Wanted: the white outer skull of a friendly robot, about 270 mm across. It holds speakers and camera and sits on a turning neck. Datum: the head's centre, x forward.

- Neck: axis at x = -3. The floor lies 121 mm below the centre, 3 mm above the robot's collar. A hub's 36 mm nose comes through it, with three M4 threads on a 54 mm circle.
- Face mask: it closes a round opening 168 mm across, centred 6 mm below the datum, in a flat at x = 96. From 24 mm below the datum the face slopes back 14 degrees.
- Ears: rings 84 mm across, on flat seats that tip up 12 degrees and back 4. Each speaker needs a 52 mm hole and four M3 screws on a 64 mm circle.
- Camera: 12 mm barrel, looking forward, 104 mm above the datum.
- Speakers and inner frame go in by the face.
- Complete head at most 2 kg; 150 a year.

The skull is nearly a ball with undercuts all round, and a seam would show. So it is rotomoulded in PA6 as one closed shell. The face is routed out, the other openings are drilled and sawn, and it is painted. A curved shell is stiff, and 3 mm of wall keeps the head light.

The form is an ellipsoid with half axes of 138 mm forward and 132 mm across, cut by flats wherever something seats. At the ears the flat lies 124.5 mm out. That cuts a round of about 88 mm, just enough for the 84 mm ring.

The flat face ends about 95 mm from its middle, but the camera sits 104 mm up. It gets a pod of its own, 34 mm across, that grows out of the brow with a 5 mm blend. The neck's hole is 36.5 mm, which centres the shell on the hub.

The part in CadQuery (millimetres):

```python
"""Head shell."""

import math
import cadquery as cq

COLLAR_Z = 1245
NECK_X = -4
HEAD_X, HEAD_Z = -1, 1369
HEAD_A, HEAD_R = 138, 132
HEAD_WALL = 3
HEAD_FLOOR_Z = COLLAR_Z + 3
FACE_X, CHIN_Z, CHIN_LEAN = 96, -24, 14
POD_R, POD_Z, POD_BLEND = 17, 99, 5
EAR_RISE, EAR_BACK, EAR_SEAT = 12, 4, 124.5
GLUE_LINE = 0.1
FACE_HOLE_D, FACE_HOLE_Z, FACE_HOLE_DEPTH = 168, -6, 22
CAMERA_D = 12
CAMERA_Z = 104
SPEAKER_HOLE_D = 52
SPEAKER_PCD = 64
CLEAR = {3: 3.4, 4: 4.5, 5: 5.5, 6: 6.6, 8: 9}  # ISO 273 medium
NECK_HOUSING_PCD = 54
HEAD_HUB_NOSE_D = 36
SIDES = (1, -1)  # left, right
FAR = 600


def sin(degrees):
    return math.sin(math.radians(degrees))


def cos(degrees):
    return math.cos(math.radians(degrees))


def ear_plane(s):
    out = cq.Vector(-sin(EAR_BACK) * cos(EAR_RISE), s * cos(EAR_BACK) * cos(EAR_RISE), sin(EAR_RISE))
    return cq.Plane(origin=out * EAR_SEAT, xDir=(cos(EAR_BACK), s * sin(EAR_BACK), 0), normal=out)


HEAD_FLOOR = cq.Plane(origin=(NECK_X - HEAD_X, 0, HEAD_FLOOR_Z - HEAD_Z), xDir=(1, 0, 0), normal=(0, 0, -1))
FACE = cq.Plane(origin=(FACE_X, 0, 0), xDir=(0, 1, 0), normal=(1, 0, 0))
CHIN = cq.Plane(origin=(FACE_X, 0, CHIN_Z), xDir=(0, 1, 0), normal=(cos(CHIN_LEAN), 0, -sin(CHIN_LEAN)))
EARS = [ear_plane(s) for s in SIDES]


def skull(wall=0):
    """The head's ellipsoid."""
    return (
        cq.Workplane("XZ")
        .ellipseArc(HEAD_A - wall, HEAD_R - wall, 180, 360, startAtCurrent=False)
        .close()
        .revolve(360, (0, 0, 0), (1, 0, 0))
    )


def head_form(wall=0):
    # the camera's pod on the brow
    pod = cq.Workplane("YZ").center(0, POD_Z).circle(POD_R - wall).extrude(HEAD_A)
    form = skull(wall).union(pod).edges("%BSPLINE").fillet(POD_BLEND + wall)
    for flat in (FACE, CHIN, HEAD_FLOOR, *EARS):
        form = form.cut(cq.Workplane(flat).workplane(offset=-wall).rect(2 * FAR, 2 * FAR).extrude(80))
    return form


def pierce(places, d, reach=5):
    """Holes through the one wall that lies at the places' workplane."""
    return places.circle(d / 2).extrude(reach, both=True)


head = (
    head_form()
    .cut(head_form(HEAD_WALL))
    .cut(
        cq.Workplane(FACE)
        .workplane(offset=1)
        .center(0, FACE_HOLE_Z)
        .circle(FACE_HOLE_D / 2)
        .extrude(-(FACE_HOLE_DEPTH + 1))
    )
    .cut(pierce(cq.Workplane(HEAD_FLOOR), HEAD_HUB_NOSE_D + 0.5))
    .cut(pierce(cq.Workplane(HEAD_FLOOR).polarArray(NECK_HOUSING_PCD / 2, 180, 360, 3), CLEAR[4]))
    .cut(pierce(cq.Workplane(FACE).center(0, CAMERA_Z), CAMERA_D + 2 * GLUE_LINE))
)
for ear in EARS:
    head = head.cut(pierce(cq.Workplane(ear), SPEAKER_HOLE_D))
    head = head.cut(pierce(cq.Workplane(ear).polarArray(SPEAKER_PCD / 2, 45, 360, 4), CLEAR[3]))

result = head
```
